A pipette's thumb should feel where the measured stroke ends, then press 3 mm further to blow the tip clear. The sprung stop between those two points is your part. Heights are from the neck's top face, which is the final stop.

A fixed barrel, 15 mm inside, surrounds it. The barrel's lip, 13.1 mm inside, lies from 44 to 47 mm and holds the part down against a spring that stands on the neck (14.2 mm outside, 12 mm inside, about 12 N). Within runs the return spring, 9 mm outside, topped by a 9 mm plunger head that reaches 48.5 mm at rest. A spindle with an O-ring, 7.3 mm over all, enters that head from above.

A hexagonal nut, 9 mm across flats with a 6.8 mm bore, comes down and must land at 50 mm. The controller's body follows as little as 0.9 mm above the nut's face and may not touch the barrel. The thumb can press with 45 N. It is autoclaved at 121 °C. 3,000 a year.

One turned piece makes both stops. Its top stands at 50 mm, where the nut lands. Its skirt ends 3 mm above the neck, so the blow-out ends there, metal on metal. At that point the top is level with the barrel's end, and the controller's body still has at least 0.9 mm of air.

A 14.7 mm flange, 1.5 mm thick, is caught under the barrel's lip and takes the spring from below. The 12.9 mm part above it passes the lip with 0.1 mm all round.

The skirt is 11.4 mm outside and 9.5 mm inside, so it also guides both springs, one on each face. A 1 mm web closes the top down to a 7.5 mm hole: wide enough for the spindle's O-ring, narrow enough to catch the nut.

The foot is chamfered inside to pass over the plunger head. That leaves 18.7 mm², and 45 N gives 2.4 MPa, so aluminium 6061 is ample. Hard anodising protects it where springs rub and the nut strikes.

CAD program (OpenSCAD, mm):

```openscad
// Stop ring. The nut meets its top at the first stop; its skirt guides the return spring and meets the neck at the second.
// z = 0 is the flange's underside, 42.5 mm above the neck's top face. NECK_TOP, BARREL_TOP and STOP_Z are heights from the lower ends of the pipette's tip cones.

$fn = 96;

BLOW_OUT = 3;
NECK_TOP = 110;
BARREL_TOP = 157;
LIP_H = 3;
STOP_D = 12.9;
STOP_BORE = 9.5;
STOP_FLANGE_D = 14.7;
STOP_FLANGE = 1.5;
STOP_HOLE = 7.5;
STOP_WEB = 1;
SKIRT_D = 11.4;
STOP_Z = BARREL_TOP - LIP_H - STOP_FLANGE;

// A solid of revolution about z from [diameter, height] corners.
module turned(profile) {
    rotate_extrude()
        polygon([for (p = profile) [p[0] / 2, p[1]]]);
}

foot = NECK_TOP + BLOW_OUT - STOP_Z;
top = BARREL_TOP + BLOW_OUT - STOP_Z;

turned([
    [STOP_BORE, foot + 0.4],
    [STOP_BORE + 0.8, foot],
    [SKIRT_D, foot],
    [SKIRT_D, 0],
    [STOP_FLANGE_D, 0],
    [STOP_FLANGE_D, STOP_FLANGE],
    [STOP_D, STOP_FLANGE],
    [STOP_D, top],
    [STOP_HOLE, top],
    [STOP_HOLE, top - STOP_WEB],
    [STOP_BORE, top - STOP_WEB]
]);
```
